Two identical rails join the rear posts of a 600 kg cabinet, one at the bottom and one at the top. Heights are from the floor, in mm.

- The posts' edges are 688 apart, with their rear faces flush with the rail's.
- The back panel's rim closes against both rails. Its lower edge is at 120 and its upper edge at 2,090.
- The panel's vents begin at 163 and end at 2,025; the rails mustn't cover them.
- The roof's rim begins at 2,090.
- The floor's rim is welded to the inside of the lower rail, 100 to 120.
- A pallet truck's forks, 540 over their outsides and 85 high when lowered, pass under the lower rail and lift it. The heavy parts stand at the rear, so allow 3.5 kN over both forks.
- Used indoors; 400 needed a year.

The lower rail has the harder task, so it sets the size, and the same piece then serves at the top.

It is an angle 688 mm long, with a wall 60 mm high and a 20 mm flange turned into the cabinet along its top. Fitted from 88 to 148 mm, it passes 3 mm over the lowered forks and ends 15 mm under the panel's vents. At the top, from 2,030 to 2,090 mm, it stays 5 mm clear of them. The wall is flat outside, so the panel's rim closes on it at the bottom, and flat inside for the floor's rim. At the top the panel's rim, 1.5 mm thick, stands over the bend, whose outside radius is 4 mm, and a slit of 0.9 mm stays open. The cabinet is IP30, which has to keep out a 2.5 mm wire, so the slit is narrow enough.

Each fork lifts with 1,750 N, 74 mm from the post. That is 130 N m on a section of about 1,600 mm³, or 80 MPa. DC01 sheet yields at 140 MPa or more, so 2 mm is enough.

The rail is laser cut, folded once, welded in and powder coated with the frame.

CAD program (build123d, mm):

```python
"""Rear rail; z = 0 is its top, y = 0 its rear face, and -y points into the cabinet."""

from itertools import pairwise
from build123d import *

UP = (0, 0, 1)
BACK = (0, 1, 0)
RIGHT = (1, 0, 0)
SKIN = 1.5
FRAME = 2
BEND_RADII = {SKIN: 2}
WIDTH = 800
FOOT_WIDTH = 56
RAIL_HEIGHT = 60
RAIL_FLANGE = 20
SPAN_X = WIDTH - 2 * FOOT_WIDTH


def along(axis, section, start, end, mode=Mode.ADD):
    """Extrudes a section drawn in (y, z), (x, z) or (x, y) along x, y or z."""
    plane, way = {"x": (Plane.YZ.offset(start), RIGHT), "y": (Plane.XZ.offset(-start), BACK), "z": (Plane.XY.offset(start), UP)}[axis]
    extrude(plane * section, amount=end - start, dir=way, mode=mode)


def folded(t, *corners):
    """The section of sheet folded square at each corner; the metal lies to the left of the way."""
    face, radius = [Vector(*corner) for corner in corners], BEND_RADII.get(t, t)
    lefts = [Vector(UP).cross(b - a).normalized() * t for a, b in pairwise(face)]
    other = [face[0] + lefts[0], *[p + m + n for p, m, n in zip(face[1:], lefts, lefts[1:])], face[-1] + lefts[-1]]
    with BuildSketch() as sketch:
        Polygon(*face, *other[::-1], align=None)
        for p, q, m, n in zip(face[1:], other[1:], lefts, lefts[1:]):
            outer, inner = (p, q) if m.cross(n).Z > 0 else (q, p)
            fillet(sketch.vertices().sort_by_distance(outer)[0], radius + t)
            fillet(sketch.vertices().sort_by_distance(inner)[0], radius)
    return sketch.sketch


with BuildPart() as part:
    along("x", folded(FRAME, (0, -RAIL_HEIGHT), (0, 0), (-RAIL_FLANGE, 0)), -SPAN_X / 2, SPAN_X / 2)

result = part.part
```
